A robot's lidar looks out through a slot round the front of its base. We need the piece that forms the slot's roof and back wall, and keeps dust and fingers out of the works. The datum is the robot's upright axis at floor level, with y pointing rearward.

The slot is open from 300 to 330 mm high. The lidar's axis is at y = -242; its head is 36 mm across where it ends, 338 mm up, and it should see about 225 degrees. Below lies a plastic band, top face at 300 mm, with bosses for 4.2 mm thread-forming screws at (±142, -166) and (±222, -124). Above, the top cover's inner wall has a radius of 280 mm, with flats at x = ±254 and corners blended at 87 mm. A casting 212 mm wide rises behind the slot, its front face at about y = -190. A 16 mm panel switch, for walls of about 3 mm, goes at x = 239, 315 mm high, within a hand's reach from outside. 2,000 a year.

What the lidar sees settles the back wall. Across the middle it stands at y = -197, ahead of the casting. From x = 112 outward it sweeps back to y = -118 at x = 262. Seen from the lidar the knee lies 22 degrees behind square, so the view is about 224 degrees.

Roof, wall and foot are one ABS moulding with 3 mm walls. The roof runs out to 0.5 mm inside the top cover and has a 40 mm hole round the lidar's head. The foot reaches 22 mm behind the wall, takes the four screws, and is cut away where the casting comes through.

The wall leans by 1.5 degrees, so the piece leaves a two-part mould straight up and down. The switch hole lies across that direction, near one end of the wall. I drill it afterwards, which is cheaper than a slide for one hole.

The part in build123d (millimetres):

```python
"""Lidar hood."""

import functools
import math
from build123d import *

def tan(degrees):
    return math.tan(math.radians(degrees))


def both_x(*points):
    """The points and their twins across the centre plane."""
    return [(side * p[0], *p[1:]) for p in points for side in (1, -1)]


BASE_R, BASE_FLAT, BASE_BLEND = 285, 259, 90  # the plan is a circle with two flats and blended corners
SLOT_Z = 300
COWL_Z = 330
NECK_Z = 518
WALL = 3
DRAFT = 1.5
CLEAR = {3: 3.4, 4: 4.5, 5: 5.5, 6: 6.6, 8: 9}  # clearance holes, ISO 273
LIDAR_Y = -242
HOOD_WALL = [(112, -197), (262, -118)]  # the slot's back wall sweeps back so that the lidar sees 225 degrees
HOOD_FOOT, HOOD_SCREWS = 22, both_x((142, -166), (222, -124))
SWITCH_X = 239
SWITCH_Z = 315
SWITCH_D = 16
NECK_R, NECK_FLAT = 275, 247  # the top cover's outer wall leans in to this plan at its upper end
LIDAR_HEAD = (42, 36, 38)
FOOT_X, FOOT_Y = 106, (-188, -116)  # foot of the casting behind the slot: half width, front and back


def level(z):
    return Plane.XY.offset(z)


def block(x, y, z):
    """A box between the limits x, y and z."""
    return Solid.make_box(x[1] - x[0], y[1] - y[0], z[1] - z[0], Plane((x[0], y[0], z[0])))


def pegs(plane, points, d, height, draft=0.0, mode=Mode.ADD):
    """Round bosses or holes that rise from a plane, d across at the plane, narrowing by the draft."""
    way, end = plane.z_dir * math.copysign(1, height), d / 2 - abs(height) * tan(draft)
    seats = [Plane(plane.from_local_coords(p), z_dir=way) for p in points]
    for peg in [Solid.make_cone(d / 2, end, abs(height), s) if draft else Solid.make_cylinder(d / 2, abs(height), s) for s in seats]:
        add(peg, mode=mode)


def holes(plane, points, d, depth, draft=0.0):
    pegs(plane, points, d, depth, draft, Mode.SUBTRACT)


def drafted(plane, outline, height, draft=DRAFT):
    """A prism that rises from the plane and narrows by the draft; outline(grow) gives its sketch."""
    return Solid.make_loft([(p * outline(grow)).face().outer_wire() for p, grow in ((plane, 0), (plane.offset(height), -abs(height) * tan(draft)))], ruled=True)


def rounded(width, height, r, centre=(0, 0)):
    """The outline of a rounded rectangle, for drafted()."""

    def outline(grow):
        with BuildSketch() as sketch, Locations(centre):
            RectangleRounded(width + 2 * grow, height + 2 * grow, r + grow)
        return sketch.sketch

    return outline


def base_plan(r, flat, blend):
    with BuildSketch() as plan:
        Circle(r)
        Rectangle(2 * flat, 3 * r, mode=Mode.INTERSECT)
        fillet(plan.vertices(), blend)
    return plan.sketch


def behind_hood(depth, z0, z1, draft=0.0):
    """All that lies more than depth behind the face of the slot's back wall."""
    (x0, y0), (x1, y1) = HOOD_WALL
    slope = (y1 - y0) / (x1 - x0)

    def outline(grow):
        back = depth - grow
        knee, end = x0 - back * math.tan(math.atan(slope) / 2), y1 + back * math.hypot(1, slope)
        with BuildSketch() as plan:
            Polygon((knee, y0 + back), (x1, end), (x1, 0), (-x1, 0), (-x1, end), (-knee, y0 + back), align=None)
            fillet(plan.vertices().group_by(Axis.Y)[0], 60 - back)
        return plan.sketch

    return drafted(level(z0), outline, z1 - z0, draft)


def hood_blank():
    """The lidar hood as it is moulded."""
    with BuildPart() as hood:
        add(block((-300, 300), (-300, -60), (SLOT_Z, COWL_Z + WALL)) & cowl_wall_body(WALL + 0.5))
        add(block((-300, 300), (-300, 0), (SLOT_Z - 1, COWL_Z)) - behind_hood(0, SLOT_Z - 1, COWL_Z + 1, -DRAFT), mode=Mode.SUBTRACT)
        add(behind_hood(WALL, SLOT_Z + WALL, COWL_Z + WALL + 1, -DRAFT), mode=Mode.SUBTRACT)
        add(behind_hood(WALL + HOOD_FOOT, SLOT_Z - 1, SLOT_Z + WALL + 1, -DRAFT), mode=Mode.SUBTRACT)
        add(drafted(level(SLOT_Z - 1), rounded(2 * FOOT_X + 8, 60, 2, (0, FOOT_Y[0] + 27.5)), WALL + 2, -DRAFT), mode=Mode.SUBTRACT)
        holes(level(SLOT_Z), HOOD_SCREWS, CLEAR[4] + 0.3, WALL)
        holes(level(COWL_Z), [(0, LIDAR_Y)], LIDAR_HEAD[1] + 4, WALL)
    return hood.part


def switch_seat():
    """The face of the slot's back wall at the main switch; its normal points out."""
    (x0, y0), (x1, y1) = HOOD_WALL
    run, out = Vector(x1 - x0, y1 - y0).normalized(), Vector(y1 - y0, x0 - x1).normalized()
    foot = Vector(x0, y0, SLOT_Z - 1) + run * (SWITCH_X - x0) / run.X
    up = Vector(0, 0, 1) + out * tan(DRAFT)
    return Plane(foot + up * (SWITCH_Z - foot.Z), x_dir=run, z_dir=run.cross(up))


@functools.cache
def cowl_wall_body(inset):
    rows = ((SLOT_Z - 12, BASE_R, BASE_FLAT), (NECK_Z + 4, NECK_R, NECK_FLAT))
    return Solid.make_loft([(level(z) * base_plan(r - inset, flat - inset, BASE_BLEND - inset)).face().outer_wire() for z, r, flat in rows], ruled=True)


with BuildPart() as hood:
    add(hood_blank())
    holes(switch_seat().offset(1), [(0, 0)], SWITCH_D, -WALL - 2)

result = hood.part
```
